In each iron wheel of a tracked robot, an M10 screw clamps the inner rings of two ball bearings onto a fixed axle with up to 30 kN, and something must carry that force from ring to ring so that the balls don't. The outer rings are held 10 mm apart by a lip in the wheel with a 40 mm bore; the inner rings have a 20 mm bore with 0.6 mm chamfers and are 28.6 mm outside, with rubber seals beyond. The axle's 19.99 mm seat, which has a 0.8 mm lead-in, is pushed through after the bearings are in. Yearly need: 2,400.

The length has to equal the 10 mm between the outer rings, or the screw would load the balls sideways. So both end faces are turned in one chucking, which keeps them parallel, and the part is parted off from bar. At 2,400 a year, free-cutting steel suits that work.

The sleeve is 26 mm outside, which keeps it on the inner rings and off the seals. Allowing for the rings' chamfers, it bears on about 178 mm², so 30 kN presses with 169 MPa.

Once both bearings are in, nobody can reach the spacer to line it up. A collar, 39 mm across and 4 wide, does it: in the 40 mm lip it can drop by only 0.5 mm, and the axle's 0.8 mm lead-in lifts it back. The 20.2 mm bore then slides over the seat. Zinc plating keeps rust off.

The model, in FreeCAD:

```python
"""Bearing spacer. Lies between a wheel's inner rings, so that the axle screw doesn't load the balls; its collar keeps it in line for the axle."""

import FreeCAD as App
import Part
from FreeCAD import Vector

WHEEL_W = 38
WHEEL_BEARING = (20, 47, 14)  # 6204-2RS: two in each road wheel and idler, one in a carrier roller
DISTANCE_L = WHEEL_W - 2 * WHEEL_BEARING[2]  # between a wheel's two bearings
DISTANCE_BORE, DISTANCE_D, DISTANCE_COLLAR = 20.2, 26, (39, 4)

spacer = Part.makeCylinder(DISTANCE_D / 2, DISTANCE_L, Vector(0, 0, -DISTANCE_L / 2))
collar = Part.makeCylinder(DISTANCE_COLLAR[0] / 2, DISTANCE_COLLAR[1], Vector(0, 0, -DISTANCE_COLLAR[1] / 2))
bore = Part.makeCylinder(DISTANCE_BORE / 2, DISTANCE_L + 2, Vector(0, 0, -DISTANCE_L / 2 - 1))
spacer = spacer.fuse(collar).cut(bore).removeSplitter()

result = spacer
Part.show(result)
```
